Each of a pool cleaner's four wheels has a hub bore that must be closed against grit and fingers, yet opened now and then to reach the wheel screw. The bore is 28.2 mm across, with a groove 0.35 mm deep that lies 4.9 to 6 mm below the hub's end face. Round that face is a recess 34.8 mm across and 1 mm deep. Measured down from the face, the screw's head comes to 0.7 mm, its washer, 18 mm across, lies at 5.3, and the bearing begins at 7. There is no load beyond knocks against the pool wall. Sun, chlorine and salt water; 160,000 a year.

A snap cap needs no tool to fit and, given a notch for a blade, can be prised out again. ASA matches the sunlight duty and is springy enough for short fingers.

The disc is 34 mm across and domed to 2.9 mm, with a small dimple in the middle, and sits in the hub's recess. Below it, a 28.2 mm skirt about 1 mm thick is cut by two crossing gaps of 14 mm. That leaves four fingers, each about 7 mm wide. Their barbs stand out 0.35 mm, 5 mm down, and drop into the hub's groove. Bending there strains the plastic about 1.5 x 1.1 x 0.35 / 5² = 2.3%, acceptable for occasional removal.

The fingers end at 6.6 mm, short of the bearing at 7, and pass outside the washer. The disc's underside clears the screw's head by 1.1 mm. The mould parts under the flange, and two slides form the fingers above their barbs.

A plain rim couldn't be prised out: it lies flat on the hub's face, sunk in the recess with 0.4 mm round it, and no blade gets under. So the rim has a notch 6 mm wide over a gap that faces one of the slides, which forms it. At full height it is 1 mm deep, which with the 0.4 mm opens 1.4 mm, and a screwdriver's blade 0.6 mm thick goes in leaning. In its lowest 0.7 mm it is 1.5 mm deep, which leaves a lip to lever against, 0.6 mm thick at its edge and 0.8 mm at its root. Pressed nearly flat over the recess's edge, the blade lifts the rim by about 0.6 mm; the barbs leave their groove after 0.4 mm. Behind the notch the rim still lies on the hub's face and shuts the bore.

The part in FreeCAD (millimetres):

```python
"""Hub cap."""

import FreeCAD as App
import Part
from FreeCAD import Vector
from math import radians, sin, tan

DRAFT = 1
HUB_D = 34
BEARING_D = 28
CAP_SEAT, CAP_BEAD, CAP_GAP = BEARING_D / 2 + 0.1, 0.35, 14
NOTCH_W, NOTCH, UNDERCUT = 6, 1, (1.5, 0.7)  # width and depth of the notch for a blade, and depth and height of the room under its lip


def lean(rise, angle=DRAFT):
    return rise * tan(radians(angle))


def oblong(u0, u1, v0, v1, z):
    return Part.makePolygon([Vector(u0, v0, z), Vector(u1, v0, z), Vector(u1, v1, z), Vector(u0, v1, z), Vector(u0, v0, z)])


r = CAP_SEAT

# the crown is rounded where it turns down to the rim
crown, corner, edge = Vector(2.4, 0, 2.9), Vector(HUB_D / 2 - 4, 0, 2.6), Vector(HUB_D / 2, 0, 0.9)
radius = 6
back, on = (crown - corner).normalize(), (edge - corner).normalize()
half = back.getAngle(on) / 2
reach = radius / tan(half)
start, end = corner + back * reach, corner + on * reach
middle = corner + (back + on).normalize() * (radius / sin(half) - radius)

inner = Part.makePolygon([Vector(0, 0, 1.8), Vector(1.6, 0, 1.8), crown, start])
outer = Part.makePolygon([end, edge] + [Vector(x, 0, z) for x, z in [
    (HUB_D / 2, 0), (r, 0), (r, -4.7), (r + CAP_BEAD, -5), (r + CAP_BEAD, -5.5),
    (r - 0.3, -6.6), (r - 0.9, -6.6), (r - 1.1, 0.4), (0, 0.4), (0, 1.8)]])
profile = Part.Wire(inner.Edges + [Part.Arc(start, middle, end).toShape()] + outer.Edges)
cap = Part.Face(profile).revolve(Vector(0, 0, 0), Vector(0, 0, 1), 360)

# four snap fingers are left of the skirt
depth = 7
grow = lean(depth)
gap = Part.makeLoft([oblong(-20, 20, -CAP_GAP / 2, CAP_GAP / 2, 0),
                     oblong(-20 - grow, 20 + grow, -CAP_GAP / 2 - grow, CAP_GAP / 2 + grow, -depth)], True, True)
cap = cap.cut(gap).cut(gap.rotated(Vector(0, 0, 0), Vector(0, 0, 1), 90))

# the notch to prise the cap out lies over a gap; the slide that draws along +x forms it
rim, (deep, high) = HUB_D / 2, UNDERCUT
notch = [(rim - deep, -1), (rim + 1, -1), (rim + 1, 3), (rim - NOTCH, 3), (rim - NOTCH, high), (rim - deep, high)]
notch_wire = Part.makePolygon([Vector(x, -NOTCH_W / 2, z) for x, z in notch + notch[:1]])
cap = cap.cut(Part.Face(notch_wire).extrude(Vector(0, NOTCH_W, 0)))

result = cap.removeSplitter()
Part.show(result)
```
